This bracket ends a camera slider: it carries the rail, anchors the drive belt and stops the carriage. Datum: middle of the rail's underside, x along the rail, z up.

- Rail: base 40 wide on z = 0; beads overhang to y ±25 from z = 4 up; two M5 screws from above at y ±7.
- Feet: M8 threads at y ±60, reaching from z = -18 to -0.5, with lock nuts below.
- Belt: 9 wide on edge, z 1 to 10, back at y -44.2, pull 235 N along x, 400 N in a strike.
- Toothed comb on the belt: foot 30 long and 11 high, y -42.7 to -37.5; lug 8 long, back to y -28.6; stem up to z = 36. It slides 2.5 mm each way and must stay in mesh.
- Comb screws: M4 along x at y -33, z 5.5; M3 along y at z 19.
- Carriage plate, z 16.5 to 26, may strike near y -47 with 300 N.
- Dry outdoor use; 200 a year.

Rail seat, belt anchor and end stop in one piece make a shape that is awkward to mill, and 200 a year do not pay for a mould. I print it in PETG, flat on its base with the post upright.

The base is 30 × 142 × 10, deep enough for 8 mm brass inserts for rail and feet. The belt pulls 43 mm off centre, 235 × 0.043 = 10 N m, which two screws 14 mm apart would hold poorly. Ribs 3.6 high therefore grip both edges of the rail's base with 0.2 play, and stay under the beads.

The post is 8.3 thick and 34 high. A rebate for the belt leaves 6.8, where the carriage's blow gives 300 × 20.5 / (6.8 × 30² / 6) = 6 MPa. The rebate's roof slopes at 45°, so it prints without support.

A cage 11 high backs the comb with 0.3 play. Its slot lets the lug travel, and the M4 screw bears on its end.

The part in build123d (millimetres):

```python
"""End bracket. z = 0 is the face that carries the rail."""

from build123d import *

HANGING = (Align.CENTER, Align.CENTER, Align.MAX)
SIDES = (-1, 1)
CLEAR = {3: 3.4, 4: 4.5, 5: 5.5, 6: 6.6}  # clearance holes for metric screws
RAIL_Z = 30
BASE_W = 40
BELT_W = 9
BELT_Y = -43
BELT_Z = 31
BELT_BACK = 1.17
BELT_LAND = 0.57
BRACKET_W, BRACKET_L, BRACKET_T, BRACKET_R = 30, 142, 10, 4
RAIL_SCREW_Y, FOOT_Y, INSERT_L = 7, 60, 8
RIB_W, RIB_H, PRINT_PLAY = 8, 3.6, 0.2  # ribs that hold the bracket square against the belt's pull
POST_FRONT, POST_H, POST_R = -51, 34, 1.5
CLAMP_BACK = -37.5
CLAMP_FOOT_H = 11
BELT_SQUEEZE = 0.3
CLAMP_SCREW_Z = 19
CLAMP_INSERT_L = 6
CLAMP_FACE = BELT_Y + BELT_LAND - BELT_SQUEEZE
TAKE_UP = 2.5  # each comb slides so far each way: together they take up 10 mm, a tooth's step and the belt's stretch
TENSION_Y, TENSION_Z = -33, BELT_Z - RAIL_Z + BELT_W / 2  # the tension screw lies level with the belt
LUG_BACK, CAGE_BACK, CAGE_PLAY = -28.6, -25.4, 0.3  # the comb's lug, and the cage round it that keeps the teeth in mesh
FOOT_THREAD = 8


def rounded_outline(corners):
    """A face through (x, y, radius) corners."""
    with BuildSketch(mode=Mode.PRIVATE) as outline:
        with BuildLine():
            Polyline([c[:2] for c in corners], close=True)
        make_face()
        for x, y, radius in corners:
            if radius:
                fillet(outline.vertices().sort_by_distance((x, y, 0))[0], radius)
    return outline.sketch


with BuildPart() as bracket:
    with BuildSketch():
        RectangleRounded(BRACKET_W, BRACKET_L, BRACKET_R)
    extrude(amount=-BRACKET_T)
    chamfer(bracket.edges().group_by(Axis.Z)[0], 0.5)
    belt_low, belt_high = BELT_Z - RAIL_Z - PRINT_PLAY, BELT_Z - RAIL_Z + BELT_W + 2 * PRINT_PLAY
    wall = BELT_Y - BELT_BACK
    with BuildSketch(Plane.YZ):  # post, with a rebate for the belt under a sloping roof
        add(rounded_outline([(POST_FRONT, 0, 0), (CLAMP_FACE, 0, 0), (CLAMP_FACE, belt_low, 0), (wall, belt_low, 0), (wall, belt_high, 0),
                             (CLAMP_FACE, belt_high + CLAMP_FACE - wall, 0), (CLAMP_FACE, POST_H, POST_R), (POST_FRONT, POST_H, POST_R)]))
    extrude(amount=BRACKET_W / 2, both=True)
    front, back, way = CLAMP_BACK + CAGE_PLAY, LUG_BACK + CAGE_PLAY, INSERT_L / 2 + TAKE_UP + PRINT_PLAY
    with BuildSketch():  # cage: it backs the comb's foot, and the tension screw bears on either end of it
        half = [(BRACKET_W / 2, CAGE_BACK, 0), (BRACKET_W / 2, front, 0), (way, front, 0), (way, back, 0)]
        add(rounded_outline(half + [(-x, y, r) for x, y, r in half[::-1]]))
    extrude(amount=CLAMP_FOOT_H, dir=(0, 0, 1))
    chamfer(bracket.faces().filter_by(Plane.XY).filter_by_position(Axis.Z, CLAMP_FOOT_H - 0.01, CLAMP_FOOT_H + 0.01).edges(), 0.5)
    with Locations(Location((0, TENSION_Y, TENSION_Z), (0, 90, 0))):
        Cylinder(CLEAR[4] / 2, BRACKET_W, mode=Mode.SUBTRACT)
    with BuildSketch(Plane.YZ):
        for s in SIDES:
            inner = BASE_W / 2 + PRINT_PLAY
            add(rounded_outline([(s * y, z, 0) for y, z in ((inner, 0), (inner + RIB_W, 0), (inner + RIB_W, RIB_H), (inner + 0.5, RIB_H), (inner, RIB_H - 0.5))]))
    extrude(amount=BRACKET_W / 2, both=True)
    with Locations(*[(0, s * RAIL_SCREW_Y, 0) for s in SIDES]):  # seats of the M5 inserts
        CounterBoreHole(CLEAR[5] / 2, 3, INSERT_L, BRACKET_T)
    with Locations(*[Location((0, s * FOOT_Y, -BRACKET_T), (180, 0, 0)) for s in SIDES]):  # seats of the M8 inserts
        CounterBoreHole(FOOT_THREAD / 2 + PRINT_PLAY, FOOT_THREAD / 2 + 0.5, INSERT_L, BRACKET_T)
    with Locations(Location((0, CLAMP_FACE, CLAMP_SCREW_Z), (-90, 0, 0))):  # seat of the M3 insert
        Cylinder(2, CLAMP_INSERT_L + 0.5, align=HANGING, mode=Mode.SUBTRACT)

result = bracket.part
```
